The rear swing arm of a light three-wheeler pivots on two rubber bushes. Each needs a seat in the arm's side tube.

The tube is 6061 box, 25.4 mm wide along the pivot's axis, with a 35 mm hole straight through both walls. The bush is sold for a bore of 28 mm: its rubber is 29.2 mm across when free and grips by being squeezed. A bracket straddles the joint with 41.3 mm between its cheeks, centred on the tube, and the seat must never touch them as the rubber gives.

Braking, bumps and cornering together load one pivot with up to 3 kN across its axis. Stones and water reach it. Volume: four a year.

The seat becomes part of the welded arm, so it is 6061 like the tube, turned as a plain sleeve.

The bore is 28 mm, as the bush asks; the rubber's squeeze of 0.6 mm a side forgives the slight distortion that welding leaves. The outside is 34.6 mm, which drops into the 35 mm hole with 0.2 mm all round and leaves a 3.3 mm wall.

Length is the free choice. At 34 mm the sleeve stands 4.3 mm out of the tube on both sides, room for a fillet weld all round, and still keeps 3.6 mm from each bracket cheek. Over 28 × 34 mm, 3 kN is a pressure of only 3.2 MPa. Chamfers of 0.5 mm lead the rubber in.

The model, in CadQuery:

```python
"""Swing sleeve."""

import cadquery as cq

LEAD_IN = 0.5

BUSH_D = 28
BUSH_LONG = 34
PIVOT_SLEEVE_D = 34.6

result = (
    cq.Workplane("XY")
    .circle(PIVOT_SLEEVE_D / 2)
    .circle(BUSH_D / 2)
    .extrude(BUSH_LONG)
    .faces("<Z or >Z")
    .edges()
    .chamfer(LEAD_IN)
)
```
